Rear cover for a mower's control box, removable for service. Coordinates: x from the box's middle, z from the floor.

The box's opening is 662 wide outside and spans z 170 to 425. Flanges above and below carry M5 nuts at x 0, ±150 and ±300, at z 155 and 440. A foam seal, 3 thick and squeezed to 2, must lap 7 beyond the box at each side. There is room for x ±350 and z 140 to 455.

The cover carries a converter (two M5, 50 apart, about x 100, z 240) and a circuit board on six press-in standoffs with a 4.2 shank, at x 45, 120, 195 and z 305, 395. A fan with a 76.4 duct blows at x 270, z 365, and air leaves at x −270, same height. Both have screws M4 on a 71.5 square and a rain louvre outside.

200 a year.

Everything on this cover is a hole in a flat sheet, which suits laser cutting. DC01, 2 mm thick, carries the light units and the standoffs, and with a screw every 150 it presses the foam along both long edges.

The sheet is 676 × 303. The width gives the seal its 7 of lap on both sides, and the height covers the flanges from z 146 to 449.

At the fan and at the outlet, nine slots 5 high replace one open hole. Their lengths follow the round duct. They leave about 60% of it open, and the 3 mm bars keep fingers off the fan.

Screw holes are 5.5 for M5 and 4.5 for M4; the standoffs' holes are 4.2, to suit their shanks. The outer cut edges are brushed, since a fitter handles the cover, and it is powder-coated against the rain.

The part in CadQuery (millimetres):

```python
"""Box cover, drawn flat: x from the box's middle, y the height over the floor, z = 0 on the outer face and rising into the box."""

import math
import cadquery as cq

SIDES = (-1, 1)
CLEAR = {3: 3.4, 4: 4.5, 5: 5.5, 6: 6.6, 8: 9, 10: 11, 12: 13}  # clearance holes
EDGE_BREAK = 0.3  # brushed onto the cut edges of sheet that a hand meets
BOX_T = 2
BOX_W = 658
BOX_Z = (170, 425)
BOX_LIP = 24
COVER_SCREW_X = (-300, -150, 0, 150, 300)
GASKET_LAP = 7
UNIT_HOLES = 50
CONVERTER_AT = (100, 240)
BOARD_AT = (120, 350)
BOARD_HOLES = (150, 90)
FAN_AT, OUTLET_AT = (270, 365), (-270, 365)  # the air leaves over the batteries
FAN_P = 71.5  # pitch of the four screw holes
FAN_BORE = 76.4  # air duct's inner diameter


def square(a, b=None):
    return [(i * a / 2, j * (b or a) / 2) for i in SIDES for j in SIDES]


def drills(points, diameter):
    return cq.Workplane("XY").pushPoints(points).circle(diameter / 2).extrude(BOX_T)


COVER_SIZE = (BOX_W + 2 * (BOX_T + GASKET_LAP), BOX_Z[1] - BOX_Z[0] + 2 * BOX_LIP)
COVER_SCREWS = [(x, z) for x in COVER_SCREW_X for z in (BOX_Z[0] - BOX_LIP + 9, BOX_Z[1] + BOX_LIP - 9)]
CONVERTER_SCREWS = [(CONVERTER_AT[0] + k * UNIT_HOLES / 2, CONVERTER_AT[1]) for k in SIDES]
BOARD_SCREWS = [(i * BOARD_HOLES[0] / 2, j * BOARD_HOLES[1] / 2) for i in (-1, 0, 1) for j in SIDES]
BOARD_POSTS = [(BOARD_AT[0] + x, BOARD_AT[1] + z) for x, z in BOARD_SCREWS]
FAN_SCREWS = [(x + dx, z + dz) for x, z in (FAN_AT, OUTLET_AT) for dx, dz in square(FAN_P)]

cover = (
    cq.Workplane("XY", origin=(0, sum(BOX_Z) / 2, 0))
    .rect(*COVER_SIZE)
    .extrude(BOX_T)
    .edges("|Z")
    .fillet(6)
)

for z in range(-32, 33, 8):
    slots = (
        cq.Workplane("XY")
        .pushPoints([(x, y + z) for x, y in (FAN_AT, OUTLET_AT)])
        .slot2D(round(2 * math.sqrt((FAN_BORE / 2) ** 2 - z**2)), 5)
        .extrude(BOX_T)
    )
    cover = cover.cut(slots)

cover = cover.faces("|Z").edges().chamfer(EDGE_BREAK)

# small holes come after the edge break: clinch parts and rivets need them square
cover = (
    cover.cut(drills(COVER_SCREWS + CONVERTER_SCREWS, CLEAR[5]))
    .cut(drills(BOARD_POSTS, 4.2))  # standoffs M3
    .cut(drills(FAN_SCREWS, CLEAR[4]))
)

result = cover
```
